A technician pulls a 0.8 kg power module from its bay by this grip, with a finger or two, while the thumb works a release above it. Allow 80 N straight outward at the middle. We build 20,000 modules a year with one grip each; they run indoors at up to 45 °C.

Take the middle of the module's metal front plate as datum: x across the 42 mm front, y rearward, z toward the mains inlet. The grip stands on a flat seat at y −3.6. The plate is 0.8 thick and has 3.2 mm holes at x ±14.4, z 0, reached only from behind. A cord connector may come down to z 11. Nothing may stand further forward than y −25.

For one finger a plain loop is enough: 37.4 wide, 18.5 high and reaching y −21.5. It leaves 15.3 behind the bar, 22.4 between the screw posts and about 2 to the connector. Two fingers side by side need some 35 and do not fit; even bare legs would stand only 32 apart. So the module is pulled with one.

It is injection-moulded in PC-ABS. The loop is open toward its roots, so one core forms the inside and draws straight out, with 1° of draft on the legs, about 0.65° on the screw posts and no slides. The same core carries the pins for the screw holes.

The bar is 2.6 thick. Treated as simply supported over the full 32 between the legs, it sees 80 × 32 / 4 = 640 N·mm on a 19.2 mm³ section, its rounded edges allowed for, about 33 MPa. The screw posts shorten the real span.

Those posts are 6 across at x ±14.4 and merge with the legs. Their tapered pilots are 13 deep, for 2.9 thread-forming screws. A 12 long screw from behind the plate enters by 7.6. Outer edges are rounded for the hand. Left sharp, the bar's rear edges would dig into the finger, which pulls on them with up to 80 N, so they have a radius of 0.8. With the 1.3 in front, that leaves 0.5 of the bar's 2.6 flat. The radius runs on round the loop's corners and down the legs' inner edges. The core forms it on the bar; on the legs the mould parts along it.

CAD program (FreeCAD, mm):

```python
"""Handle."""

import math

import FreeCAD as App
import Part
from FreeCAD import Vector

HZ = 42
FACE_MID = -3.6
DRAFT = 1
HANDLE_HX, HANDLE_H, HANDLE_WALL = 18.7, 18.5, 2.6
HANDLE_EDGE, HANDLE_MID = -19, -21.5
BOSS_X, BOSS_D = 14.4, 6  # the screws come from behind the front plate
BOSS_DEPTH = 14.8  # the bosses end within the bar


def drafted_block(hx, hz):
    """A block of half sizes hx and hz at the handle's seat, which narrows towards the front."""
    inset = -HANDLE_MID * math.tan(math.radians(DRAFT))
    return Part.makeWedge(
        -hx + inset, FACE_MID + HANDLE_MID, -hz + inset, -hz, -hx,
        hx - inset, FACE_MID, hz - inset, hz, hx,
    )


def behind_arc(half, edge, mid):
    """All that lies behind a face which curves across x, from y = mid at its middle to y = edge at x = half."""
    z = -2 * HZ
    left, right = Vector(-half, edge, z), Vector(half, edge, z)
    arc = Part.BSplineCurve()
    arc.interpolate([left, Vector(0, mid, z), right])
    rest = Part.makePolygon([right, Vector(half, 1, z), Vector(-half, 1, z), left])
    return Part.Face(Part.Wire([arc.toShape()] + rest.Edges)).extrude(Vector(0, 0, 4 * HZ))


def screw_cones(r1, r2, depth):
    """A cone at each screw, from the handle's seat towards the front."""
    cone = Part.makeCone(r1, r2, depth, Vector(BOSS_X, FACE_MID, 0), Vector(0, -1, 0))
    return [cone, cone.rotated(Vector(0, 0, 0), Vector(0, 1, 0), 180)]


def fillet(shape, radius, chosen):
    """The shape with a fillet on each edge whose centre is chosen."""
    return shape.makeFillet(radius, [e for e in shape.Edges if chosen(e.CenterOfMass)])


def handle_body():
    """The handle before its loop is cored out."""
    body = drafted_block(HANDLE_HX, HANDLE_H / 2).common(behind_arc(HANDLE_HX, HANDLE_EDGE, HANDLE_MID))
    body = fillet(body, 3, lambda c: c.y < FACE_MID - 1 and abs(c.z) < 1)
    return fillet(body, 1.3, lambda c: c.y < FACE_MID - 1 and abs(c.z) > HANDLE_H / 3)


inner = HANDLE_HX - HANDLE_WALL
loop = drafted_block(inner, HANDLE_H).common(
    behind_arc(HANDLE_HX, HANDLE_EDGE + HANDLE_WALL + 0.3, HANDLE_MID + HANDLE_WALL)
)
handle = handle_body().cut(loop)
# the loop's corners, between the bar and the legs
handle = fillet(
    handle,
    1,
    lambda c: abs(c.x) < inner and HANDLE_MID + HANDLE_WALL < c.y < FACE_MID - 1 and abs(c.z) < 1,
)
# the bar's rear edges, where the finger pulls; the radius runs on down the legs
handle = fillet(
    handle,
    0.8,
    lambda c: abs(c.x) < BOSS_X and c.y > HANDLE_MID + HANDLE_WALL and abs(c.z) > HANDLE_H / 3,
)
boss_end = BOSS_D / 2 + 0.2 * BOSS_DEPTH / (FACE_MID - HANDLE_MID)
handle = handle.fuse(screw_cones(BOSS_D / 2, boss_end, BOSS_DEPTH)).removeSplitter()  # screw bosses
handle = handle.cut(screw_cones(1.2, 1.05, 13))  # pilots for 2.9 tapping screws

result = handle
Part.show(result)
```
